This post forms the rear left corner of an oven's cabinet, between two panels that come off for service. A separate frame carries the chambers. Coordinates: x from the cabinet's left face, y back from its front, z from the ground.

The cabinet's underside is at z 120, its top at z 1750. The left panel lies flush at x 0 and ends at y 600; the gap beside it should be 1 mm. The rear panel, about 11 kg, lies on the post at y 639, with five M4 screws at x 14, z 290 to 1690 in steps of 350.

Inside, two ledges for the left panel's screws have their outer faces at x 1.5 and end at y 620. A plate for the mains cord has its outer face at y 637.5 and starts at x 6. All three must be joined to the post. Two earth tabs with 8 mm feet go on its inside at y 615, z 340 and 450. The cabinet's floor and roof are welded to the post too; their lips lie in line with its outer faces and end at y 601 and x 25. Quantity: 300 a year.

The post has to close a corner and give two removable panels, two ledges and a plate something to meet. It carries little weight, so an angle of 1.5 mm DC01 is enough, laser-cut and folded. It is powder-coated only once the cabinet is welded, since the welds need bare steel, with the nuts' threads and the earth tabs masked. With that thickness its inner faces lie exactly where the ledges and the cord's plate begin.

The side leg is 38 mm wide and ends at y 601, which leaves the 1 mm gap to the left panel. It laps the ledges by 19 mm for welding and has a flat place for the earth tabs.

The rear leg is 25 mm wide and, like the side leg, meets the lips of floor and roof edge to edge. It laps the cord's plate by 19 mm and holds five 5.4 mm holes for clinch nuts, since the sheet alone would give an M4 screw only two turns of thread. The holes' centres keep 11 mm from the leg's free edge.

CAD program (FreeCAD, mm):

```python
"""Rear post."""

import math

import FreeCAD as App
import Part
from FreeCAD import Vector

DEPTH, HEIGHT = 640, 1750
BASE = 120  # the cabinet's underside
T = 1.5
THIN = 1
BACK = DEPTH - THIN  # face that the rear panel lies on
POST = 39  # from the cabinet's back, y 640, to the side leg's free edge
REAR_FLANGE = 25
REAR_SCREW_INSET, REAR_SCREW_Z = 14, range(290, HEIGHT, 350)
CLINCH_HOLE = 5.4

# Folded section, with inner bend radius T and outer bend radius 2 * T
bend = Vector(2 * T, BACK - 2 * T, BASE)
middle = Vector(-math.sqrt(0.5), math.sqrt(0.5), 0)

p1 = Vector(REAR_FLANGE, BACK, BASE)
p2 = Vector(bend.x, BACK, BASE)
p3 = Vector(0, bend.y, BASE)
p4 = Vector(0, DEPTH - POST, BASE)
p5 = Vector(T, DEPTH - POST, BASE)
p6 = Vector(T, bend.y, BASE)
p7 = Vector(bend.x, BACK - T, BASE)
p8 = Vector(REAR_FLANGE, BACK - T, BASE)

section = Part.Wire([
    Part.LineSegment(p1, p2).toShape(),
    Part.Arc(p2, bend + middle * (2 * T), p3).toShape(),
    Part.LineSegment(p3, p4).toShape(),
    Part.LineSegment(p4, p5).toShape(),
    Part.LineSegment(p5, p6).toShape(),
    Part.Arc(p6, bend + middle * T, p7).toShape(),
    Part.LineSegment(p7, p8).toShape(),
    Part.LineSegment(p8, p1).toShape(),
])
post = Part.Face(section).extrude(Vector(0, 0, HEIGHT - BASE))

holes = [
    Part.makeCylinder(CLINCH_HOLE / 2, T + 2, Vector(REAR_SCREW_INSET, BACK - T - 1, z), Vector(0, 1, 0))
    for z in REAR_SCREW_Z
]
post = post.cut(Part.makeCompound(holes))

result = post
Part.show(result)
```
